This housing joins a robot's upper arm to its forearm and holds both their drives. Datum: the elbow axis at mid-width; x forward, y toward the upper arm, z up, in mm.

- Elbow reducer: face y 60; body 100, 12 M4 on 111, a 4 mm dowel; peak 160 N m. Its motor projects past y -60 under a 72 x 100 cover at z 14, four M4.
- Roll reducer: axis z 128, face x 102; body 64, 12 M3 on 74.
- Roll motor: 40 square, 96 long, axis z 165.6, behind a plate on two M4 at y ±29, z 147.6, x 50.5. It must come out rearward, under a 112 x 122 cover at z 131, M4 on 98 x 108.
- Cable gland: face y 60, x -3, z 130; bore 32, three M4 on 45. Two wire brackets near x -24, z 100.
- Two M5 threads on top for the user.
- Zeroing: 5 mm key slots line up with those of upper arm and forearm, at x 0 above the elbow reducer and at z 128 beside the roll reducer, on its +y side.
- Stop pins strike front and rear below the forearm, up to 5.3 kN.
- Indoors; 1,000 a year.

Two drives cross at right angles in one closed box, and wires pass between them. I sand-cast it in A356 with a core; the five machined sides then hold the axes to each other.

Seen from the side, it is a 64 mm radius round the elbow axis that opens upward into a box 146 mm long, with walls of about 6 mm. The straight flanks between radius and box are where the stop pins land, so they need no lugs.

The roll motor decides the back. A window of 92 x 113 mm lets motor and plate come straight out, and two cast lugs inside carry the plate's threads. Two more carry the wire brackets, milled to one depth in one pass.

At the front a round collar of 106 mm backs the roll reducer's flange. Bores of 100 and 64 mm centre the reducers, so the elbow's dowel only clocks its joint and lies in a slot. Thick bosses stand behind the rear cover's threads and the two pads on top.

The model, in CadQuery:

```python
"""Elbow housing."""

import math
import cadquery as cq

PITCH = {3: 0.5, 4: 0.7, 5: 0.8}
RUN_OUT = 2.5  # pitches of drilled hole under a thread


def top(z, x=0, y=0):
    return cq.Plane((x, y, z), (1, 0, 0), (0, 0, 1))


def near(y, x=0, z=0):
    return cq.Plane((x, y, z), (-1, 0, 0), (0, 1, 0))


def far(y, x=0, z=0):
    return cq.Plane((x, y, z), (1, 0, 0), (0, -1, 0))


def front(x, y=0, z=0):
    return cq.Plane((x, y, z), (0, 1, 0), (1, 0, 0))


def back(x, y=0, z=0):
    return cq.Plane((x, y, z), (0, -1, 0), (-1, 0, 0))


def polar(r, angle):
    return r * math.cos(math.radians(angle)), r * math.sin(math.radians(angle))


def ring(pcd, count, start=0):
    return [polar(pcd / 2, start + 360 * k / count) for k in range(count)]


def corners(w, h):
    return [(a * w / 2, b * h / 2) for a, b in ((1, 1), (-1, 1), (-1, -1), (1, -1))]


def tangent_angle(centre, r, point, side):
    """The angle round a circle at which a straight from the point touches it."""
    dx, dy = point[0] - centre[0], point[1] - centre[1]
    return math.degrees(math.atan2(dy, dx) + side * math.acos(r / math.hypot(dx, dy)))


ELBOW_OFFSET = 128  # J3 to J4
DRAFT = 1.1  # of the sand castings
STOCK = 2.5  # on their machined faces
ZERO_KEY = 5  # the slots by which each axis is zeroed
J3_BODY, J3_PCD, J3_SCREW = 100, 111, 4
CASE_SCREWS = 12
J4_BODY = 64
J4_INPUT_Z = -35.5
J4_CASE_POINTS = ring(74, 12, 15)
BELT_PITCH = 3
PULLEY_TEETH = 25
J4_TEETH = 40
J4_BELT_TEETH = 58
PULLEY_MID = 11
ROLL_PULLEY_W = 8


def pitch_radius(teeth):
    return teeth * BELT_PITCH / 2 / math.pi


def belt_centres(teeth, driven):
    r1, r2 = pitch_radius(PULLEY_TEETH), pitch_radius(driven)
    free = teeth * BELT_PITCH - math.pi * (r1 + r2)
    return round((free + math.sqrt(free**2 - 8 * (r2 - r1) ** 2)) / 4, 2)


J4_CENTRES = belt_centres(J4_BELT_TEETH, J4_TEETH)
SLOT_PLAY, SLOT_TRAVEL = 0.04, 1  # a pilot or a first dowel centres each link; the dowel that clocks it lies in a slot, so their distance may stray
TIE_SCREWS, TIE_DEPTH = [(-6, 10.5), (6, 10.5)], 7

SIDE_Y, SEAT_Y, EDGE_R = 58, 60, 8  # cast sides, machined seats, and the rounding of the cast edges
GLAND_D = 56
CLAW_D = 32
GLAND_POINTS = ring(45, 3, 90)
ELBOW_R, ELBOW_REAR, ELBOW_FRONT, ELBOW_TOP, ELBOW_WALL = 64, -56, 90, 195, 6
FRONT_KNEE, REAR_KNEE = (ELBOW_FRONT, 100), (ELBOW_REAR, 66)
FRONT_SLOPE, REAR_SLOPE = tangent_angle((0, 0), ELBOW_R, FRONT_KNEE, -1), tangent_angle((0, 0), ELBOW_R, REAR_KNEE, 1)
COLLAR_R, J4_X = 53, 102
PAD_FACE, PAD_POINTS = top(ELBOW_TOP + 3, 35), [(0, 38), (0, -38)]
ELBOW_PADS = (PAD_FACE, PAD_POINTS, 5, 6)  # for the user's cable clamps
ELBOW_GLAND = near(SEAT_Y, -3, 130)
J3_FACE, J3_DEPTH = near(SEAT_Y), 18
J3_SEAT = (J3_FACE, J3_BODY, J3_DEPTH, 0.8)
J3_TAPS = (J3_FACE, ring(J3_PCD, CASE_SCREWS, 15), J3_SCREW, 11)
J3_DOWEL = (J3_FACE, (J3_PCD / 2, 0), 4, 6)
J4_FACE = front(J4_X, 0, ELBOW_OFFSET)
J4_SEAT = (J4_FACE, J4_BODY, 22, 0.8)
J4_TAPS = (J4_FACE, J4_CASE_POINTS, 3, 10)
ELBOW_ZEROS = (J3_FACE, 90, 62.5, 90, 5), (J4_FACE, 0, COLLAR_R - 7, COLLAR_R + 6, 6)
REAR_FACE = back(ELBOW_REAR - 2, 0, 131)
REAR_COVER_W, REAR_COVER_H = 112, 122
REAR_POINTS = corners(98, 108)
REAR_TAPS = (REAR_FACE, REAR_POINTS, 4, 9)
REAR_WINDOW = (92, 113, 20)  # the J4 motor comes straight out through it
ELBOW_COVER_W, ELBOW_COVER_H = 72, 100
ELBOW_FACE = far(-SEAT_Y, 0, 14)
ELBOW_WINDOW = (ELBOW_COVER_W - 5, ELBOW_COVER_H - 5, 9)
ELBOW_TAPS = (ELBOW_FACE, [(s * 40, y) for s in (1, -1) for y in (-26, 30)], 4, 8)
EAR_Y = 18
PLATE_POINTS = [(-29, EAR_Y), (29, EAR_Y)]
J4_BELT_X = J4_X + J4_INPUT_Z - ROLL_PULLEY_W / 2
PLATE_X, PLATE_Z = J4_BELT_X - PULLEY_MID - 1, ELBOW_OFFSET + J4_CENTRES
J4_PLATE_TAPS = (back(PLATE_X, 0, PLATE_Z), [(x, -y) for x, y in PLATE_POINTS], 4, 9)
J4_PLATE_SEAT = (back(PLATE_X, 0, PLATE_Z - EAR_Y), 86, 28, 10.5, 4)
TIE_X, TIE_Z = -24, 101
TIE_SEAT = (back(TIE_X, 0, TIE_Z), 90, 28, 7, 4)
ELBOW_TIE_Y, ROLL_TIE_Y = 26, -33
ELBOW_TIE = (cq.Plane((TIE_X, ELBOW_TIE_Y, 100), (0, 0, 1), (-1, 0, 0)), TIE_SCREWS, 4, TIE_DEPTH)
ROLL_TIE = (cq.Plane((TIE_X, ROLL_TIE_Y, 94.5), (0, -1, 0), (-1, 0, 0)), TIE_SCREWS, 4, TIE_DEPTH)


def dowel_slot(body, face, point, d, depth):
    """A dowel's slot, which points at the face's origin."""
    width = d + SLOT_PLAY
    angle = math.degrees(math.atan2(point[1], point[0]))
    return body.cut(cq.Workplane(face).pushPoints([point]).slot2D(SLOT_TRAVEL + width, width, angle).extrude(-depth))


def tap(body, *patterns):
    for face, points, d, depth in patterns:
        pitch = PITCH[d]
        body = body.cut(cq.Workplane(face).pushPoints(points).circle(d / 2).extrude(-depth))
        body = body.cut(cq.Workplane(face).pushPoints(points).circle((d - pitch) / 2).extrude(-depth - RUN_OUT * pitch))
    return body


def bore(body, *seats):
    for face, d, depth, lead in seats:  # lead: the chamfer at its mouth
        body = body.cut(disc(face, d).extrude(-depth))
        body = body.cut(cq.Workplane(obj=cq.Solid.makeCone(d / 2 + lead, d / 2, lead, face.origin, face.zDir * -1)))
    return body


def mill(body, *flats):
    for face, w, h, r, rise in flats:  # a milled face; all up to rise above it is cut away
        body = body.cut(panel(face, w, h, r).extrude(rise))
    return body


def panel(face, w, h, r=0, lift=0):
    sketch = cq.Sketch().rect(w, h)
    if r:
        sketch = sketch.vertices().fillet(r).reset()
    return cq.Workplane(face).workplane(offset=lift).placeSketch(sketch)


def disc(face, d, lift=0):
    return cq.Workplane(face).workplane(offset=lift).circle(d / 2)


def drafted(profile, half, edge=0):
    """A body drawn to both sides of its parting, with draft and rounded edges."""
    body = profile.extrude(half, taper=DRAFT)
    if edge:
        body = body.faces("<Y").edges().fillet(edge)
    return body.mirror("XZ", union=True)


def notch(body, *notches):
    for face, angle, inner, outer, depth in notches:  # a radial key slot; at zero a 5 mm key slides into the slots of both links
        middle = polar((inner + outer) / 2, angle)
        body = body.cut(cq.Workplane(face).pushPoints([middle]).slot2D(outer - inner, ZERO_KEY, angle).extrude(-depth))
    return body


def gland_seat(face):
    """The bore for the two half shells that grip the cable conduit, and the gland's screws."""
    return (face, CLAW_D, 10, 0.5), (face, GLAND_POINTS, 4, 9)


def elbow_outline(wall=0):
    sketch = (
        cq.Sketch()
        .segment(polar(ELBOW_R, FRONT_SLOPE), FRONT_KNEE)
        .segment((ELBOW_FRONT, ELBOW_TOP))
        .segment((ELBOW_REAR, ELBOW_TOP))
        .segment(REAR_KNEE)
        .segment(polar(ELBOW_R, REAR_SLOPE))
        .arc(polar(ELBOW_R, REAR_SLOPE), (0, -ELBOW_R), polar(ELBOW_R, FRONT_SLOPE))
        .assemble()
        .vertices(cq.selectors.BoxSelector((-100, REAR_KNEE[1] - 1, -1), (100, FRONT_KNEE[1] + 1, 1)))
        .fillet(40)
        .reset()
        .vertices(">Y")
        .fillet(11)
        .reset()
    )
    if wall:
        sketch = cq.Sketch().face(sketch.wires().val().offset2D(-wall)[0])
    return sketch


def elbow_skin():
    rear = drafted(panel(far(0, ELBOW_REAR + 4, REAR_FACE.origin.z), 20, REAR_COVER_H + 5), SIDE_Y - 1)
    skin = (
        drafted(cq.Workplane("XZ").placeSketch(elbow_outline()), SIDE_Y, EDGE_R)
        .union(rear.intersect(panel(REAR_FACE, REAR_COVER_W + 3, REAR_COVER_H + 6, 11, lift=-30).extrude(60)))
        .union(disc(front(ELBOW_FRONT - 16, 0, ELBOW_OFFSET), 2 * COLLAR_R).extrude(J4_X - ELBOW_FRONT + 16))
        .union(disc(near(40), 2 * ELBOW_R - 4).extrude(SEAT_Y + STOCK - 40, taper=DRAFT))
        .union(disc(ELBOW_GLAND, GLAND_D + 2, lift=-6).extrude(6 + STOCK, taper=DRAFT))
        .union(panel(ELBOW_FACE, ELBOW_COVER_W + 22, ELBOW_COVER_H + 2, 20, lift=-8).extrude(8 + STOCK, taper=DRAFT))
    )
    for point in PAD_POINTS:
        pad = cq.Solid.makeCone(7, 11, 6, PAD_FACE.toWorldCoords(point), cq.Vector(0, 0, -1))
        skin = skin.union(cq.Workplane(obj=pad))
    return skin


def elbow_room():
    half = SIDE_Y - ELBOW_WALL
    room = (
        cq.Workplane("XZ", origin=(0, half, 0))
        .placeSketch(elbow_outline(ELBOW_WALL))
        .extrude(2 * half)
        .faces("|Y")
        .edges()
        .fillet(4)
        .cut(disc(J3_FACE, 2 * ELBOW_R - 2).extrude(-J3_DEPTH + 1))
        .union(disc(J3_FACE, J3_BODY - 2 * STOCK, lift=10).extrude(-40))
        .union(panel(ELBOW_FACE, *ELBOW_WINDOW, lift=10).extrude(-30))
        .cut(cq.Workplane(REAR_FACE).pushPoints(REAR_POINTS).circle(8).extrude(-18))
        .cut(cq.Workplane(PAD_FACE).pushPoints(PAD_POINTS).circle(8).extrude(-14))
        .union(panel(REAR_FACE, *REAR_WINDOW, lift=12).extrude(-24))
    )
    for s in (1, -1):  # lugs for the J4 motor plate and for the tie brackets
        room = room.cut(panel(front(PLATE_X - STOCK, s * 43.5, PLATE_Z - EAR_Y), 40, 16, 5).extrude(17))
    for y in (ELBOW_TIE_Y + 24.5, ROLL_TIE_Y - 9):
        room = room.cut(panel(front(TIE_X - STOCK, y, TIE_Z), 40, 24, 4).extrude(TIE_DEPTH + STOCK))
    return room


gland, taps = gland_seat(ELBOW_GLAND)
housing = elbow_skin().cut(elbow_room())
housing = mill(housing, (near(SEAT_Y, 0, 60), 200, 300, 0, 9), (ELBOW_FACE, 120, 120, 0, 9), (REAR_FACE, 130, 132, 0, 9), J4_PLATE_SEAT, TIE_SEAT)
housing = bore(housing, J3_SEAT, J4_SEAT, gland)
housing = tap(housing, J3_TAPS, J4_TAPS, REAR_TAPS, ELBOW_TAPS, J4_PLATE_TAPS, ELBOW_TIE, ROLL_TIE, ELBOW_PADS, taps)
housing = dowel_slot(housing, *J3_DOWEL)
housing = notch(housing, *ELBOW_ZEROS)

result = housing
```
